- Tread of a drive wheel, 150 mm rolling diameter, for a 6 kg indoor robot that often turns on the spot, on hard floors and short carpet.
- Datum: the wheel's inner face; sizes run outward.
- It sits on an ABS rim, 140 across at 0 and 139.2 at 23.5, where the rim's front face begins.
- A white trim ring, 118 across, lies on that front face and ends at 27. No black rim may show round it.
- The wheel arch has a radius of 77.
- Carries about 20 N standing and pulls up to 20 N at stall; it must not creep on the rim or mark floors.

Creep is the main risk, because every turn on the spot twists the tread against the floor: its outer edge has farther to go than its inner. A stretched rubber ring would rely on its own tension. I mould TPU directly over the ABS rim, to which it bonds, so there is nothing to stretch or glue.

With the rolling diameter at 150, the tread is 5 thick at the inner edge and 5.4 at the outer. That leaves 2 to the arch. It is 27 wide, flush with the trim ring.

In front it turns down over the rim's face as a lip 3.5 thick, to a diameter of 118.4 at the rim. That hides the black rim up to a gap of 0.2 round the trim ring, and also keeps the tyre from moving inward. Both shoulders are rounded by 4, so that they don't dig into carpet in a turn, and 19 of flat tread remains.

CAD program (build123d, mm):

```python
"""Tyre."""

from build123d import *

AXLE_Z = 75
TYRE_W = 27
TYRE_R = AXLE_Z
TYRE_SHOULDER = 4
RING_R = 59
RIM_R = 70
RIM_W = 23.5


def rim_profile():
    return [(RIM_R, 0), (RIM_R - 0.4, RIM_W)]


with BuildPart() as tyre:
    with BuildSketch(Plane.XZ) as section:
        Polygon((TYRE_R, 0), (TYRE_R, TYRE_W), (RING_R + 0.4, TYRE_W), (RING_R + 0.2, RIM_W), *rim_profile()[::-1], align=None)
        fillet(section.vertices().group_by(Axis.X)[-1], TYRE_SHOULDER)
    revolve(axis=Axis.Z)

result = tyre.part
```
